A plug closes the end cap of a paint roller and shuts in the clamp that holds the roller on its axle. Depths are from the cap's outer face, with which the plug must be flush. The PP cap has a cup of 28 mm, with a ledge at 8 mm depth that is open inside 13.2 mm; over the last 2.5 mm above the ledge the cup narrows to 27.7 mm for an ultrasonic weld. The clamp sits under the ledge's level with 0.5 mm of float, 8 mm inside and 10 mm outside when on the axle, with a ring spring of 11.2 mm round it that must not slip off. The 8 mm axle passes through the clamp and ends at 2.5 mm depth; the plug stops it after another 0.5 mm. As the roller is pushed on, the clamp presses outwards on the plug with up to 170 N. Paint and water stay outside. 300,000 a year.

I mould the plug in PP, like the cap it welds to. It is a hollow cup with a 2 mm face and a 1.5 mm skirt, so the visible face has no thick mass behind it to sink.

The skirt is 28 mm at its end and stands on the ledge, which sets the face flush. Its last 2.5 mm melts into the narrower band of the cup. Under 170 N that weld sees 170 / (π × 28 × 2.5) = 0.8 MPa.

In the middle a tubular boss reaches down to the ledge's level. Its 8.5 mm bore lets the axle through, and its end backs the clamp while the axle forces it open, at about 9 MPa on the ring where they meet. At about 11.1 mm outside it also overlaps the spring and keeps it on. The bottom of the boss is the inside of the face, 2 mm deep, and that is the axle's stop.

The part in CadQuery (millimetres):

```python
"""Centre plug. Its boss backs the clamp while the axle's tip passes on to the inside of the face.
z = 0 is 1.5 mm below the cap's outer face, and +z points outward"""

import cadquery as cq

WIRE_D = 8
PLAY = 0.25  # clearance of the axle in the boss, on radius
DRAFT = 0.01  # slope of moulded walls
WALL = 1.5
PLUG_D = 28
CORNER_R = 0.6
SKIRT_T = 1.4
WEB = 2
CUP_Z = -6.5
PAD_Z = WALL - WEB

r, boss, lean = PLUG_D / 2, WIRE_D / 2 + PLAY, (WALL - CUP_Z) * DRAFT
section = [
    (0, WALL), (0, PAD_Z), (boss, PAD_Z), (boss + lean, CUP_Z), (boss + SKIRT_T - lean, CUP_Z), (boss + SKIRT_T, PAD_Z),
    (r - WALL - lean, PAD_Z), (r - WALL, CUP_Z), (r, CUP_Z), (r - lean, WALL),
]
plug = (
    cq.Workplane("XZ")
    .polyline(section)
    .close()
    .revolve(360, (0, 0, 0), (0, 1, 0))
    .edges("%CIRCLE")
    .edges("not <Z")
    .fillet(CORNER_R)
)

result = plug
```
